The base of a home robot is a drum on a wider skirt. This part is the skirt's rear half. Heights are from the floor, radii from the drum's axis.

- It meets a front half at the plane through the axis. That half has an outer radius of 171 mm and a lower edge at 55 mm.
- It is carried by a chassis plate of radius 167.5 mm, from 58 to 64 mm high. The plate has four 4.5 mm holes at radius 158 mm, 38° and 80° to each side of straight back.
- It closes against a drum of radius 152 mm whose lower edge is at 108 mm.
- Tyres inside reach a radius of 166 mm, up to 100 mm high. A steel counterweight at the rear reaches 164 mm, up to 104 mm high.
- It takes knocks from furniture at 0.24 m/s, and comes off to the rear.
- No screws may show from the side.
- Indoor use; 50 a year.

Fifty a year does not pay for a mould, so the half ring is sintered in PA12 with a 3 mm wall. Its inner radius of 168 mm leaves 0.5 mm round the chassis plate and 2 mm outside the tyres.

Above 103 mm the wall curves inward to a mouth of radius 152.3 mm at 114 mm. It overlaps the drum's lower edge by 6 mm with 0.3 mm of gap, which hides the joint. The outer shoulder is rounded by 10 mm. Inside, the curve clears the counterweight's top edge by 1.4 mm.

Four lugs, 14 × 18 mm and 11 mm high, stand on the plate over its holes. Each is bored 5 mm wide and 9.5 mm deep from below for an M4 heat-set insert. The screws come up through the plate, and the half draws off rearward once they are out. The M4 × 12 cap screws chosen so far have heads 4 mm high, which reach down to 54 mm, 1 mm below the skirt's edge, and so show from low down at the side. They must be changed for button heads, which are 2.2 mm high and end at 55.8 mm, behind the skirt. The end faces stop 0.1 mm short of the parting plane, so the two halves do not force each other apart.

CAD program (build123d, mm):

```python
"""Rear skirt. z is the height from the floor, and the drum's axis is at x = y = 0. The half is drawn toward -y, which is straight back here."""

import math
from build123d import *

WALL = 3  # of the large covers
PLATE = 6  # of the flat plates
CLEAR = {2.2: 2.5, 2.5: 2.9, 2.9: 3.2, 3: 3.4, 4: 4.5, 5: 5.5, 8: 9}  # clearance holes, by screw


def polar(r, angle):
    """A place r from the middle, so many degrees round from -y toward +x."""
    return r * math.sin(math.radians(angle)), -r * math.cos(math.radians(angle))


def grid(xs, ys):
    return [(x, y) for x in xs for y in ys]


def both(v, middle=0):
    return middle - v, middle + v


SKIRT_R, SKIRT_Z, SKIRT_EDGE_Z, SKIRT_TOP_Z, SKIRT_BLEND = 171, 55, 103, 114, 10
SKIRT_LUG_R = 158
REAR_SKIRT_LUGS = (-80, -38, 38, 80)
POD_W, POD_FRONT, POD_TOP_Z, HOOD_Z, POD_BLEND = 60.4, -211, 81, 100, 20
LIDAR_W = 55.6
LIDAR_Y = -181
LIDAR_Z = SKIRT_Z + WALL
LIDAR_SCREWS = grid(both(21.5), both(21.5))  # M2.5 at 43
LIDAR_LEAD_X = -15
DRUM_R = 152
CHASSIS_Z = 58
CHASSIS_NOTCH_Y = -152.5
CHASSIS_TOP = CHASSIS_Z + PLATE
FRONT_CASTERS = [polar(142, 0), polar(149, -60), polar(149, 60)]
CASTER_PLATE_D = 28


def pad(xs, ys, zs, mode=Mode.ADD):
    """A block between the limits given along x, y and z."""
    with Locations((sum(xs) / 2, sum(ys) / 2, sum(zs) / 2)):
        Box(abs(xs[1] - xs[0]), abs(ys[1] - ys[0]), abs(zs[1] - zs[0]), mode=mode)


def bosses(d, span, spots=((0, 0),), axis="z", mode=Mode.ADD):
    """Round bosses over a span along an axis, at spots given on the two other axes."""
    middle = sum(span) / 2
    place = {"x": lambda u, v: Pos(middle, u, v) * Rot(0, 90, 0), "y": lambda u, v: Pos(u, middle, v) * Rot(90, 0, 0), "z": lambda u, v: Pos(u, v, middle)}[axis]
    with Locations(*[place(u, v) for u, v in spots]):
        Cylinder(d / 2, abs(span[1] - span[0]), mode=mode)


def holes(d, span, spots=((0, 0),), axis="z"):
    bosses(d, span, spots, axis, Mode.SUBTRACT)


def at_height(z):
    return Plane.XY.offset(z)


def at_y(y):
    """A sketch plane with x to the right and z up; it extrudes toward -y."""
    return Plane.XZ.offset(-y)


lugs = REAR_SKIRT_LUGS
with_pod = False  # only the front half has a pod, for a lidar

with BuildPart() as skirt:
    with BuildSketch(Plane.XZ) as section:
        mouth, inner = DRUM_R + 0.3, SKIRT_R - WALL
        with BuildLine():
            Polyline((inner, SKIRT_EDGE_Z - 1.5), (inner, SKIRT_Z), (SKIRT_R, SKIRT_Z), (SKIRT_R, SKIRT_EDGE_Z))
            RadiusArc((SKIRT_R, SKIRT_EDGE_Z), (mouth, SKIRT_TOP_Z), -26)
            Line((mouth, SKIRT_TOP_Z), (mouth, SKIRT_TOP_Z - WALL))
            RadiusArc((mouth, SKIRT_TOP_Z - WALL), (inner, SKIRT_EDGE_Z - 1.5), 23)
        make_face()
        fillet(section.vertices().sort_by_distance((SKIRT_R, SKIRT_EDGE_Z, 0))[0], SKIRT_BLEND)
    revolve(axis=Axis.Z)
    split(bisect_by=at_y(-0.1))
    with BuildSketch(at_height(CHASSIS_TOP)):  # lugs that lie on the chassis plate
        for angle in lugs:
            with Locations(Rot(0, 0, angle) * Pos(0, -SKIRT_LUG_R - 2)):
                RectangleRounded(14, 18, 2)
    extrude(amount=11)
    holes(5, (CHASSIS_TOP, CHASSIS_TOP + 9.5), [polar(SKIRT_LUG_R, a) for a in lugs])
    if with_pod:
        for z, top, front, width, nose_r, r in ((SKIRT_Z, POD_TOP_Z, POD_FRONT, POD_W, 7, SKIRT_R), (HOOD_Z, SKIRT_EDGE_Z, POD_FRONT + 2, POD_W - 4, 23, SKIRT_R - 1.5)):
            with BuildSketch(at_height(z)) as plan:  # the lidar's tub, then the hood over it
                Circle(r)
                with Locations((0, front / 2)):
                    RectangleRounded(width, -front, nose_r)
                fillet([v for v in plan.vertices() if v.Y < 0 and abs(math.hypot(v.X, v.Y) - r) < 0.01 and abs(v.X) < width], POD_BLEND)
                Circle(SKIRT_R - WALL + 0.5, mode=Mode.SUBTRACT)
                with Locations((0, front)):
                    Rectangle(2 * width, 120, mode=Mode.INTERSECT)
            extrude(amount=top - z)
        pad(both(POD_W / 2), (LIDAR_Y, CHASSIS_NOTCH_Y - 1), (SKIRT_Z, LIDAR_Z))
        holes(CASTER_PLATE_D + 6, (SKIRT_Z, LIDAR_Z), FRONT_CASTERS[:1])
        with BuildSketch(at_height(LIDAR_Z)):
            with Locations((0, LIDAR_Y + 10)):
                RectangleRounded(LIDAR_W + 0.4, LIDAR_W + 20.4, 5)
        extrude(amount=HOOD_Z - LIDAR_Z, mode=Mode.SUBTRACT)
        holes(CLEAR[2.5], (SKIRT_Z, LIDAR_Z), [(x, LIDAR_Y + y) for x, y in LIDAR_SCREWS])
        holes(12, (SKIRT_Z, LIDAR_Z), [(LIDAR_LEAD_X, LIDAR_Y)])

result = skirt.part
```
